- Houses a fluted wheel that meters rice; grains up to 10 mm long.
- Datum: the wheel's centre; z along its shaft toward the motor, y up.
- The wheel, 60 × 18.8 mm, turns clockwise seen from the motor.
- Seed enters from above at x = −25 to 13, y = 40.2, and leaves into a funnel at x = −19.5 to 14.5, y = −38.3.
- Bearing 8 × 16 × 5 mm, outer face at z = 17.8, behind a 13 × 2 mm felt washer.
- A strip brush, 5 mm thick, points at the axis from 50 degrees above +x; its back is at radius 40 to 47.
- A sprung flap on the filling side turns 10 degrees on a 3 mm pin at (−36, −14).
- The motor's plate bears at z = 44.5, screwed at (±24, 7) and (0, −19); 1.2 N·m at stall.
- A separate lid closes the −z side, with 3 mm pegs at (−38, 20) and (25, −34).
- Tapping screws, 2.9 mm, enter from the −z side: two at (−38, 34) and (33, −27) hold the lid, and two long ones at (34.5, 27) and (−36, −29) hold lid and body to the housing's back wall.
- Room: x = −44.5 to 39.5. Yearly: 150.

Grains must be carried on one side and released on the other, so the chamber is not concentric. On the filling side its wall ends 2.7 mm from the wheel, and the flap closes the rest to 0.5 mm, so that seed does not leak past. On the leaving side a guard stands 7 mm off, which clears a grain upright in its flute and gives the bristles room to bend. The chamber is 19.6 mm wide, 0.4 mm clear of each face of the wheel.

The pockets for brush and flap have sharp inner corners, and the spring sits on a peg that lies crosswise; a milling cutter does not suit them. Printed in PA12 powder, they come with the chamber. The bearing's seat prints slightly small and is bored to 16.05 mm, and the bearing is bonded in.

Three 8 mm posts carry the motor's plate. At stall each takes 1.2 / 0.069 = 17 N at 33 mm, or 11 MPa at its root, well within PA12. The 2 mm wall that they stand on bends more, and is to be tested at stall.

One peg hole is round and the other a slot, so the lid is located without binding.

CAD program (build123d, mm):

```python
"""Meter body. Seed fills the flutes on the left, passes over the top and under the brush, and drops out past the guard.
The guard stands clear of a grain that is upright in its flute, and leaves the bristles room to bend."""

from math import cos, radians, sin
from build123d import *

TAP_PILOT = 2.3
WHEEL_D, WHEEL_W, WHEEL_PLAY, FILL_GAP, GUARD_GAP = 60, 18.8, 0.4, 1, 7
CHAMBER = WHEEL_W / 2 + WHEEL_PLAY
METER_WALL, METER_TOP, METER_BOTTOM, METER_LEFT, METER_RIGHT, METER_MOUTH = 2, 39.9, -38, -44, 38.8, (-19, 14)
METER_SCREWS, METER_BOLTS, METER_PEGS = [(-38, 34), (33, -27)], [(34.5, 27), (-36, -29)], [(-38, 20), (25, -34)]
PEG_HOLE = 3.3
BEARING, BEARING_Z = (8, 16, 5), CHAMBER + 3  # 688
BEARING_SEAT = BEARING[1] + 0.05  # the bearing is bonded in
FELT_D = 13
FELT_SEAT = 1.6
GEARMOTOR_Z, GEARMOTOR_PLATE_T = 47, 2.5
GEARMOTOR_POSTS = [(-24, 7), (24, 7), (0, -19)]
BRUSH_ANGLE, BRUSH_ROOT, BRUSH_END, BRUSH_W = 50, 40, 47, 5
FLAP_AT, FLAP_BACK, FLAP_TOP, FLAP_HEEL, FLAP_SWING = (-36, -14), -35, 7.5, -38.5, 10
FLAP_PIN_D, FLAP_PIN_L = 3, 24
SPRING_D = 5
SPRING_WIRE = 0.4
SPRING_SEAT = -42
CUT = Mode.SUBTRACT
RIGHT = (1, 0, 0)


def rod(d, start, end, mode=Mode.ADD):
    """A round boss, or with CUT a hole, from one point to another."""
    way = Vector(end) - Vector(start)
    add(Solid.make_cylinder(d / 2, way.length, Plane(start, z_dir=way)), mode=mode)


def studs(d, z0, z1, places=((0, 0),), mode=Mode.ADD):
    """Round bosses or holes along z."""
    with Locations(*[(x, y, (z0 + z1) / 2) for x, y in places]):
        Cylinder(d / 2, abs(z1 - z0), mode=mode)


def turned(points, mode=Mode.ADD):
    """A profile of (radius, z) revolved about z."""
    with BuildSketch(Plane.XZ) as profile:
        Polygon(*points, align=None)
    revolve(profile.sketch, Axis.Z, mode=mode)


def polar(radius, angle):
    return radius * cos(radians(angle)), radius * sin(radians(angle))


def meter_outline():
    with BuildSketch() as outline:
        Polygon((METER_LEFT, METER_TOP), (METER_LEFT, -30), (METER_LEFT + 8, METER_BOTTOM), (METER_RIGHT - 8, METER_BOTTOM),
                (METER_RIGHT, -30), (METER_RIGHT, METER_TOP), align=None)
        fillet(outline.vertices(), 2)
    return outline.sketch


def bearing_wall(s):
    """A side wall of the seed chamber, with seats for bearing, felt washer and flap pin; s is 1 toward the motor."""
    top, r = BEARING_Z + BEARING[2], BEARING_SEAT / 2
    extrude(Pos(0, 0, s * CHAMBER) * meter_outline(), METER_WALL, dir=(0, 0, s))
    studs(BEARING[1] + 6, s * CHAMBER, s * top)
    studs(FLAP_PIN_D + 4, s * CHAMBER, s * (FLAP_PIN_L / 2 + 2), [FLAP_AT])
    seat = [(0, CHAMBER), (4.5, CHAMBER), (4.5, BEARING_Z - FELT_SEAT), (FELT_D / 2 + 0.2, BEARING_Z - FELT_SEAT),
            (FELT_D / 2 + 0.2, BEARING_Z), (r, BEARING_Z), (r, top - 0.4), (r + 0.4, top), (0, top)]
    turned([(u, s * z) for u, z in seat], CUT)
    studs(FLAP_PIN_D + 0.15, s * CHAMBER, s * (FLAP_PIN_L / 2 + 0.3), [FLAP_AT], CUT)


close, guard = WHEEL_D / 2 + FILL_GAP, WHEEL_D / 2 + GUARD_GAP
arm = FLAP_BACK - FLAP_AT[0], FLAP_TOP - FLAP_AT[1]
stop = FLAP_AT[0] + arm[0] * cos(radians(FLAP_SWING)) - arm[1] * sin(radians(FLAP_SWING))
with BuildPart() as body:
    with BuildSketch(Plane.XY.offset(-CHAMBER)):
        add(meter_outline())
        Circle(close, mode=CUT)
        with BuildLine():
            Polyline(polar(guard, -45), (0, 0), polar(guard, BRUSH_ANGLE))
            ThreePointArc(polar(guard, BRUSH_ANGLE), (guard, 0), polar(guard, -45))
        make_face(mode=CUT)
        Polygon((13, METER_TOP), (-close - 0.5, METER_TOP), (-close - 0.5, FLAP_TOP + 1.2), (stop, FLAP_TOP + 1.2), (stop, 4.5),
                (SPRING_SEAT, 4.5), (SPRING_SEAT, -19), (FLAP_HEEL, -19), (FLAP_HEEL, -23), (-30, -24), (METER_MOUTH[0], METER_BOTTOM),
                (METER_MOUTH[1], METER_BOTTOM), polar(guard, -45), (23.5, 0), (22, 31.5), (13, 37), align=None, mode=CUT)
        with Locations(Rot(0, 0, BRUSH_ANGLE)):
            for near, far, width in ((25, BRUSH_ROOT - 1.6, 7), (25, BRUSH_ROOT, 3.4), (BRUSH_ROOT - 0.1, BRUSH_END + 0.1, BRUSH_W + 0.3)):
                with Locations(((near + far) / 2, 0)):
                    Rectangle(far - near, width, mode=CUT)
    extrude(amount=2 * CHAMBER)
    bearing_wall(1)
    rod(SPRING_D - 2 * SPRING_WIRE - 0.6, (SPRING_SEAT, 0, 0), (SPRING_SEAT + 2, 0, 0))
    studs(8, CHAMBER, GEARMOTOR_Z - GEARMOTOR_PLATE_T, GEARMOTOR_POSTS)
    studs(TAP_PILOT, GEARMOTOR_Z - 12, GEARMOTOR_Z, GEARMOTOR_POSTS, CUT)
    studs(TAP_PILOT, -CHAMBER, 4, METER_SCREWS + METER_BOLTS, CUT)
    studs(PEG_HOLE, -CHAMBER, 4 - CHAMBER, METER_PEGS[:1], CUT)
    with BuildSketch(Plane.XY.offset(-CHAMBER)):  # the second peg only stops the cover from turning
        with Locations(METER_PEGS[1]):
            SlotCenterToCenter(1, PEG_HOLE, rotation=(Vector(METER_PEGS[1]) - METER_PEGS[0]).get_signed_angle(Vector(RIGHT)))
    extrude(amount=4, mode=CUT)

result = body.part
```
